A pair of navigation cameras has to keep its calibration while a rover jolts over rocks. Design the piece that holds them 130 mm apart, centre to centre. Each camera is 29 mm wide, weighs 135 g with its lens, and stands on top; in its base are two M3 threads, 16 mm apart across the view and 6 mm deep.

From below, a plastic bracket supports the piece at its middle, on a flat seat with two M4 threads 24 mm apart on the same line. Two are needed a year, for use in dry sand.

What matters is that the two cameras don't move against each other. A straight piece of 25 × 8 mm flat bar in 6061-T6 does that. A camera's 1.3 N, 53 mm beyond the nearer bracket screw, bends it by about a thousandth of a millimetre.

The length is 160 mm, as the cameras' outer sides are 130 + 29 = 159 mm apart. Six holes lie on the centre line: two of 4.5 mm at ±12 mm for the bracket, and four of 3.4 mm at ±57 and ±73 mm for the cameras. Through 8 mm of bar, a standard M3 × 12 screw reaches 4 mm into the camera's 6 mm thread, so it holds without touching bottom.

Stock bar already has the width, thickness and flat faces, so it only needs sawing and drilling. A jig keeps the camera holes in line, and so the two views parallel to within the screws' play. That is 0.4 mm over 16 mm, or 1.4° either way for each camera, so the views can lie nearly 3° apart, which calibration takes out.

CAD program (CadQuery, mm):

```python
"""Camera bar."""

import cadquery as cq

CLEAR = {3: 3.4, 4: 4.5, 5: 5.5, 6: 6.6, 8: 9}  # ISO 273, medium
BAR = (160, 25, 8)
BAR_SCREW_X = 12
CAMERA_BASE = 130
CAMERA_SCREW_X = 8
CAMERA_HOLES = [i * CAMERA_BASE / 2 + j * CAMERA_SCREW_X for i in (-1, 1) for j in (-1, 1)]

bar = (
    cq.Workplane("XY")
    .box(*BAR, centered=(True, True, False))
    .faces(">Z")
    .workplane(origin=(0, 0, 0))
    .pushPoints([(-BAR_SCREW_X, 0), (BAR_SCREW_X, 0)])
    .hole(CLEAR[4])
    .faces(">Z")
    .workplane(origin=(0, 0, 0))
    .pushPoints([(x, 0) for x in CAMERA_HOLES])
    .hole(CLEAR[3])
)

result = bar
```
